Behind a robot's elbow is an opening where two wiring harnesses are plugged together. It needs a lid that a fitter can take off in a minute. Datum: the middle of the face's top edge, x across, y up the face.
- The opening is 136 mm wide and runs from y −20 to −185, with its corners cut off at a slant. A flat face about 18 mm wide surrounds it.
- M4 threads are at (±40, −13) and (±75, −165).
- A 2 mm thick, 12 mm wide bar for cable ties crosses the opening at y −124. Its ends lie on the face out to x ±77.5, and their screw heads at x ±73 rise 5 mm above the face.
- Leave at least 25 mm free depth above the face for plugs and slack leads.
- It must keep out fingers and wires of 1 mm (IP40), and stand knocks from tools.
- It is in full view, on a painted machine. Its lower edge faces the floor.
- 800 a year, for several years.

The lid carries nothing but knocks, is seen by everyone, and is needed for years at 800 a year, which pays for a simple mould. I mould it in black ABS, which is tough and needs no paint.

The rim follows the opening about 15 mm outside it, 166 × 195 overall, and so stays on the flat face. Its wall passes the ends of the tie bar with 1 mm to spare. The lid is 36 high with a 3 mm wall, which leaves 33 mm inside for plugs and leads. Its sides slope inward to a smaller crown. That lets it leave the mould freely, and the facets stiffen the shell without ribs. The crown's edge is rounded by 5.

Each M4 screw sits at the bottom of a 9 mm niche in the slope, on a seat 4 mm thick. The screws can then be short, and they press the rim straight on the face instead of bending the crown.

The gate is on the edge that faces the floor, where its mark isn't seen.

CAD program (FreeCAD, mm):

```python
"""Rear cover."""

import math

import FreeCAD as App
import Part
from FreeCAD import Vector

DRAFT = 2  # degrees, on the sides of the screws' niches
SCREW = {3: (0.5, 3.4, 6, 5.5, 2.5), 4: (0.7, 4.5, 8, 7, 3), 5: (0.8, 5.5, 9.5, 8.5, 4), 6: (1, 6.6, 11, 10, 5),
         8: (1.25, 9, 14, 13, 6), 10: (1.5, 11, 17, 16, 8), 12: (1.75, 13.5, 20, 18, 10)}
COVER_WALL, COVER_SEAT, COVER_NICHE = 3, 4, 9
RIM = ((47, -5, 12), (-47, -5, 12), (-83, -73, 12), (-83, -170, 12),
       (-56, -200, 12), (56, -200, 12), (83, -170, 12), (83, -73, 12))
CROWN = ((34, -24, 12), (-34, -24, 12), (-66, -82, 12), (-66, -158, 12),
         (-46, -180, 12), (46, -180, 12), (66, -158, 12), (66, -82, 12))
HEIGHT, EDGE = 36, 5
SPOTS = ((40, -13), (-40, -13), (-75, -165), (75, -165))


def outline(corners, z):
    """A wire at height z from corners (x, y, radius), anticlockwise."""
    points, edges, ends = [Vector(x, y, z) for x, y, r in corners], [], []
    for k, (p, c) in enumerate(zip(points, corners)):
        a = (points[k - 1] - p).normalize()
        b = (points[(k + 1) % len(points)] - p).normalize()
        r, half = c[2], a.getAngle(b) / 2
        ends.append((p + a * (r / math.tan(half)),
                     p + (a + b).normalize() * (r / math.sin(half) - r),
                     p + b * (r / math.tan(half))))
    for k, end in enumerate(ends):
        edges.append(Part.Arc(*end).toShape())
        edges.append(Part.LineSegment(end[-1], ends[(k + 1) % len(ends)][0]).toShape())
    return Part.Wire(edges)


def inset(corners, by, least=2):
    """The corners of a convex outline, moved inward."""
    points, moved = [Vector(x, y, 0) for x, y, r in corners], []
    for k, (p, c) in enumerate(zip(points, corners)):
        a = (points[k - 1] - p).normalize()
        b = (points[(k + 1) % len(points)] - p).normalize()
        q = p + (a + b).normalize() * (by / math.sin(a.getAngle(b) / 2))
        moved.append((q.x, q.y, max(c[2] - by, least)))
    return moved


def lean(length, angle=DRAFT):
    return length * math.tan(math.radians(angle))


def niches(spots, height, wall=0):
    """The screws' niches in a cover's side; with a wall, what they take from the room inside."""
    r = COVER_NICHE / 2 + wall
    floor = -2 if wall else COVER_SEAT
    return [Part.makeCone(r, r + lean(height), height + 1 - floor, Vector(x, y, floor)) for x, y in spots]


def facet_cover_body(wall=0):
    top = HEIGHT - wall
    body = Part.makeLoft([outline(inset(RIM, wall * 1.1), 0), outline(inset(CROWN, wall * 0.7), top)], True, True)
    top_edges = [e for e in body.Edges if all(v.Z > top - 0.01 for v in e.Vertexes)]
    body = body.makeFillet(EDGE - wall, top_edges)
    for niche in niches(SPOTS, HEIGHT, wall):
        body = body.cut(niche)
    return body


cover = facet_cover_body().cut(facet_cover_body(COVER_WALL))
for x, y in SPOTS:
    cover = cover.cut(Part.makeCylinder(SCREW[4][1] / 2, COVER_SEAT + 2, Vector(x, y, -1)))

result = cover
Part.show(result)
```
